Please design the holder for a small camera at the nose of a school drone, 1,500 a year. Students should fit it without extra fasteners to the body, and set the camera's tilt.

Datum: the body's centre, midway between its two 3 mm plates, with the nose at -y. The plates are 10 mm apart. Both have 6 mm holes at x ±10, y -27.5, and both end at y -33. Wires pass between them at x ±15.

The camera is 14 mm in width and height, and 10 mm deep. Its lens, 10 mm across, stands another 9 mm out in front. It has an M2 thread, 3.5 mm deep, in the middle of each side, for M2 x 5 screws. A circuit board on its back adds 1.6 mm. Camera and board weigh 6 g. The ground is 10 mm below the datum. Expect the nose to hit walls.

The plates' own holes can hold the bracket, so it needs no screws there. Two 9 mm bosses fill the 10 mm gap, and 5.8 mm pegs on both ends enter the 6 mm holes. Once the plates are closed it can't come out.

I mould it in plain nylon. The load is only 6 g, and in a knock unfilled nylon bends where a glass-filled grade is more likely to crack.

- **Cheeks:** two, 14.1 mm apart for the 14 mm camera, and 2.4 mm thick. The M2 x 5 screws then reach about 2.5 mm into the 3.5 mm threads. The camera tilts about these screws until they are tightened.
- **Pivot:** at y -41.5. The board on the camera's back then stands 1.1 mm clear of the web that joins the cheeks, which allows about 10 degrees of tilt either way.
- **Length:** the cheeks are 24.3 mm long and run to y -57.5. The lens reaches y -55.5, so their ends stand 2 mm ahead of it and meet a wall first. With the camera tilted 10 degrees, the lens's rim reaches y -56.2, still 1.3 mm behind them. Cheeks of 17 mm would end at y -50.2, which is 3.7 mm past the camera's body, and leave the lens 5.3 mm out in front to take the blow. The price is that a very wide lens may see the cheeks' ends at the sides of its picture.
- **Moulding:** it parts at mid-height with 0.5 degrees of draft. The bosses are bored 3.4 mm to avoid thick lumps, and a side pin forms each screw hole.

CAD program (CadQuery, mm):

```python
"""Camera bracket. Two pegged bosses that lie between the panels, and two cheeks for a 14 mm camera; about its parting plane."""

import math
import cadquery as cq

DRAFT = 0.5
SLOPE = math.tan(math.radians(DRAFT))
GRID = 10
LEAD_IN = 0.4
SHEET = 3
PANEL_Y = 33
PEG_X, PEG_Y, PEG_D, PEG_BORE, BOSS_D = 10, -27.5, 5.8, 3.4, 9
CHEEK_T, CHEEK_L, CHEEK_H, WEB_T = 2.4, 24.3, 15.5, 2.4  # the cheeks end 2 mm ahead of the lens, to meet a wall first
CAMERA_W = 14
CAMERA_Y = -41.5
CAMERA_PLAY, M2_CLEAR = 0.05, 2.2

back, cheek_x = -PANEL_Y - 0.2, CAMERA_W / 2 + CAMERA_PLAY + CHEEK_T / 2
pegs = [(-PEG_X, PEG_Y), (PEG_X, PEG_Y)]
web_y, web_size = back + WEB_T / 2 - 0.3, (2 * cheek_x + CHEEK_T + 1, WEB_T + 0.6)

peg_top, peg_r = GRID / 2 + SHEET, PEG_D / 2 - SHEET * SLOPE
peg = (
    cq.Workplane("XZ")
    .polyline(
        [
            (0, 0),
            (PEG_D / 2 + GRID / 2 * SLOPE, 0),
            (peg_r + LEAD_IN * SLOPE, peg_top - LEAD_IN),
            (peg_r - LEAD_IN, peg_top),
            (0, peg_top),
        ]
    )
    .close()
    .revolve(360, (0, 0, 0), (0, 1, 0))
)

# the inner corners between bosses and web are round above the parting plane, sharp below it
outline = (
    cq.Sketch()
    .push(pegs)
    .circle(BOSS_D / 2)
    .reset()
    .push([(0, web_y)])
    .rect(*web_size)
    .reset()
    .clean()
)
upper = cq.Workplane("XY").placeSketch(outline).extrude(GRID / 2, taper=DRAFT)
web = cq.Workplane("XY").center(0, web_y).rect(*web_size).extrude(GRID / 2, taper=DRAFT)
bosses = cq.Workplane("XY").pushPoints(pegs).circle(BOSS_D / 2).extrude(GRID / 2, taper=DRAFT)
lower = web.union(bosses).mirror("XY")

cheek = cq.Sketch().rect(CHEEK_T, CHEEK_L).vertices().fillet(0.5).reset()
cheeks = (
    cq.Workplane("XY")
    .pushPoints([(-cheek_x, back - CHEEK_L / 2), (cheek_x, back - CHEEK_L / 2)])
    .placeSketch(cheek)
    .extrude(CHEEK_H / 2, taper=DRAFT)
)
cheeks_and_pegs = (
    cheeks
    .union(peg.translate((-PEG_X, PEG_Y, 0)))
    .union(peg.translate((PEG_X, PEG_Y, 0)))
)

bore = cq.Workplane("XY").pushPoints(pegs).circle(PEG_BORE / 2).extrude(GRID, taper=-DRAFT)
screw = (
    cq.Workplane("YZ", origin=(-2 * PEG_X, CAMERA_Y, 0))
    .circle(M2_CLEAR / 2)
    .extrude(4 * PEG_X)
)

bracket = (
    upper
    .union(lower)
    .union(cheeks_and_pegs)
    .union(cheeks_and_pegs.mirror("XY"))
    .cut(bore)
    .cut(bore.mirror("XY"))
    .cut(screw)
)

result = bracket
```
